We need the base beam of a linear axis, 200 a year, 864 long, 180 wide and under 13 kg. Heights are from its underside, y from its middle.

Two guide rails, 23 wide, rest at height 88, y ±67.5. Each is held by fifteen M6 screws at 60 pitch into a steel strip, 16 x 6, lying 4 below the rail; screw tips reach 12 below it. The front rail (y minus) needs a straight edge on its outer side. End plates locate on that edge, and one of them also on the top at 90. Each is held by four M8 screws at y ±67.5, heights 22.5 and 67.5, reaching up to 20.5 in. At one end a bearing flange, 61 wide, dips to 85 over the first 11.5.

Slot 10 T-nuts, 45 series, must fit below and on both sides with the plates on. The load is 6,350 N, down or sideways; over a 600 span, sag stays under 0.2.

T-slots on three sides and a mass limit point to an extrusion; a solid bar this size weighs 38 kg. In 6063-T6 at 12.6 kg/m it comes to 10.9 kg. I estimate 475 cm⁴ for the section, which gives 0.09 of sag over 600, to be tested.

The slots follow the 45 grid. The two under the rails are 15 deep instead of 13.5, which leaves 1 under the screw tips. Round cores at the four plate screws are tapped M8, 24 deep, so the ends need no drilling.

An extruded face isn't true enough for rails. The top is milled, with two grooves 23.1 wide and 2 deep in the same set-up; the front one's outer wall is the straight edge. A notch 13 long and 6.5 deep clears the bearing flange by 1.5 below and at its end. The plates close the slots, so windows of 28 x 20 at mid-length let nuts into the four underside slots and the lower slot on each side.

CAD program (CadQuery, mm):

```python
"""Beam."""

import math
import cadquery as cq

STROKE = 500
WIDTH = 180
GRID = 45  # pitch of the beam's slots and cores
BEAM_H = 2 * GRID
RAIL_Y = 1.5 * GRID
TAP_DRILL = {4: 3.3, 5: 4.2, 6: 5, 8: 6.8}
DRIVE_T = 25
REBATE = 2  # takes the beam's end, and leaves a ledge over its milled top
BUMPER_L = 20
CAR_L = 320
FAR_X = DRIVE_T + 2 * BUMPER_L + CAR_L + STROKE  # the far plate's inner face
BEAM_R = 2
BEAM_X = DRIVE_T - REBATE
BEAM_L = FAR_X + REBATE - BEAM_X
SLOT_OPEN, SLOT_MOUTH = 10.6, 0.7  # for the slot 10 nuts of 45 series profiles
SLOT_LIP, SLOT_W, SLOT_DEPTH, SLOT_BEVEL = 6, 20, 13.5, 5
RAIL_SLOT_DEPTH, RAIL_SLOT_BEVEL = 15, 4.5  # room for the nut strip and the screws' tips
SLOT_Y = [k * GRID for k in (-1.5, -0.5, 0.5, 1.5)]
SLOT_Z = [k * GRID for k in (0.5, 1.5)]
BEAM_WALL, SLOT_WALL, BEAM_WEB, VOID_R = 5, 3.5, 3, 1  # 12.6 kg/m
SCREW_CORES = [(s * RAIL_Y, z) for s in (-1, 1) for z in SLOT_Z]
SPARE_CORES = [(s * GRID / 2, z) for s in (-1, 1) for z in SLOT_Z]
SCREW_BOSS_D, SPARE_BOSS_D, SPARE_CORE_D = 17, 13, 5
CORNER_VOID, CORNER_WALL = 5, 3.5
CORE_TAP = 24
MARK_Z, MARK_W, MARK_DEPTH = 80.5, 0.8, 0.4  # fine groove along each side
WINDOW_L, WINDOW_H, WINDOW_R, WINDOW_DEPTH = 28, 20, 6, 8  # lets T-nuts into a slot that the end plates close
SIDE_WINDOWS = [(0, s * (WIDTH - WINDOW_DEPTH) / 2, SLOT_Z[0]) for s in (-1, 1)]
FOOT_WINDOWS = [(0, y, WINDOW_DEPTH / 2) for y in SLOT_Y]  # for the nuts that hold the beam to the machine
RELIEF_L, RELIEF_W, RELIEF_R, RELIEF_DEPTH = 13, 66, 7.5, 6.5  # under the bearing housing's flange
RAIL_W = 23
RAIL_SEAT, RAIL_PLAY = 2, 0.1  # the front groove's outer wall lines up the master rail; the rear rail is set to the master within its groove's play
RAIL_GROOVE = RAIL_W + RAIL_PLAY


def slot_outline(depth, bevel):
    """A T-slot that opens upward through y = 0."""
    side = [(SLOT_OPEN / 2 + SLOT_MOUTH, 1), (SLOT_OPEN / 2 + SLOT_MOUTH, 0), (SLOT_OPEN / 2, -SLOT_MOUTH), (SLOT_OPEN / 2, -SLOT_LIP),
            (SLOT_W / 2, -SLOT_LIP), (SLOT_W / 2, bevel - depth), (SLOT_W / 2 - bevel, -depth)]
    points = side[::-1] + [(-x, y) for x, y in side]
    return points + points[:1]


def slot_wall(depth, bevel):
    """The metal round a T-slot."""
    half, deep, cut = SLOT_W / 2 + SLOT_WALL, depth + SLOT_WALL, bevel + SLOT_WALL * (1 - math.tan(math.radians(22.5)))
    points = [(half, 0), (-half, 0), (-half, cut - deep), (cut - half, -deep), (half - cut, -deep), (half, cut - deep)]
    return points + points[:1]


def place(y, z, angle=0):
    """A place in the section, turned by angle."""
    return cq.Location(cq.Vector(y, z, 0), cq.Vector(0, 0, 1), angle)


def along_beam(sketch):
    """A section, y across and z up, run over the beam's length."""
    return cq.Workplane("YZ", origin=(-BEAM_L / 2, 0, 0)).placeSketch(sketch).extrude(BEAM_L)


def beam_extrusion():
    """The extrusion with its slots, cores and voids."""
    plain = [place(y, BEAM_H) for y in SLOT_Y[1:-1]] + [place(y, 0, 180) for y in SLOT_Y]
    plain += [place(s * WIDTH / 2, z, -s * 90) for s in (-1, 1) for z in SLOT_Z]
    slots = [(plain, SLOT_DEPTH, SLOT_BEVEL), ([place(s * RAIL_Y, BEAM_H) for s in (-1, 1)], RAIL_SLOT_DEPTH, RAIL_SLOT_BEVEL)]

    voids = (
        cq.Sketch()
        .push([(0, BEAM_H / 2)])
        .rect(WIDTH - 2 * BEAM_WALL, BEAM_H - 2 * BEAM_WALL)
        .push([(s * GRID / 2, BEAM_H / 2) for s in (-1, 1)])
        .rect(BEAM_WEB, GRID, mode="s")
        .push([(s * WIDTH / 2, z) for s in (-1, 1) for z in (0, BEAM_H)])
        .rect(GRID, GRID, mode="s")
    )
    for places, depth, bevel in slots:
        voids = voids.push(places).polygon(slot_wall(depth, bevel), mode="s")
    voids = (
        voids.push(SCREW_CORES)
        .circle(SCREW_BOSS_D / 2, mode="s")
        .push(SPARE_CORES)
        .circle(SPARE_BOSS_D / 2, mode="s")
        .reset()
        .clean()
        .vertices()
        .fillet(VOID_R)
        .reset()
    )

    corner_y = (WIDTH - CORNER_VOID) / 2 - CORNER_WALL
    corner_z = CORNER_WALL + CORNER_VOID / 2
    corners = (
        cq.Sketch()
        .push([(s * corner_y, z) for s in (-1, 1) for z in (corner_z, BEAM_H - corner_z)])
        .rect(CORNER_VOID, CORNER_VOID)
        .reset()
        .vertices()
        .fillet(1.5)
        .reset()
    )

    section = (
        cq.Sketch()
        .push([(0, BEAM_H / 2)])
        .rect(WIDTH, BEAM_H)
        .reset()
        .vertices()
        .fillet(BEAM_R)
    )
    for places, depth, bevel in slots:
        section = section.push(places).polygon(slot_outline(depth, bevel), mode="s")
    mark = [(MARK_DEPTH, 0), (0, MARK_W / 2), (-MARK_DEPTH, 0), (0, -MARK_W / 2), (MARK_DEPTH, 0)]
    section = (
        section.push(SCREW_CORES)
        .circle(TAP_DRILL[8] / 2, mode="s")
        .push(SPARE_CORES)
        .circle(SPARE_CORE_D / 2, mode="s")
        .push([(-WIDTH / 2, MARK_Z), (WIDTH / 2, MARK_Z)])
        .polygon(mark, mode="s")
        .reset()
    )
    return along_beam(section).cut(along_beam(voids)).cut(along_beam(corners))


beam = beam_extrusion()

for s in (-1, 1):
    taps = (
        cq.Workplane("YZ", origin=(s * BEAM_L / 2, 0, 0))
        .pushPoints(SCREW_CORES)
        .circle(8 / 2)
        .extrude(-s * CORE_TAP)
    )
    beam = beam.cut(taps)

side_window = cq.Workplane("XY").box(WINDOW_L, WINDOW_DEPTH, WINDOW_H).edges("|Y").fillet(WINDOW_R)
for position in SIDE_WINDOWS:
    beam = beam.cut(side_window.translate(position))

foot_window = cq.Workplane("XY").box(WINDOW_L, WINDOW_H, WINDOW_DEPTH).edges("|Z").fillet(WINDOW_R)
for position in FOOT_WINDOWS:
    beam = beam.cut(foot_window.translate(position))

grooves = (
    cq.Workplane("XY", origin=(0, 0, BEAM_H))
    .pushPoints([(0, -RAIL_Y), (0, RAIL_Y)])
    .rect(BEAM_L, RAIL_GROOVE)
    .extrude(-RAIL_SEAT)
)
beam = beam.cut(grooves)

relief = (
    cq.Workplane("XY", origin=(-BEAM_L / 2, 0, BEAM_H))
    .rect(2 * RELIEF_L, RELIEF_W)
    .extrude(-RELIEF_DEPTH)
    .edges("|Z")
    .fillet(RELIEF_R)
)
beam = beam.cut(relief)

result = beam
```
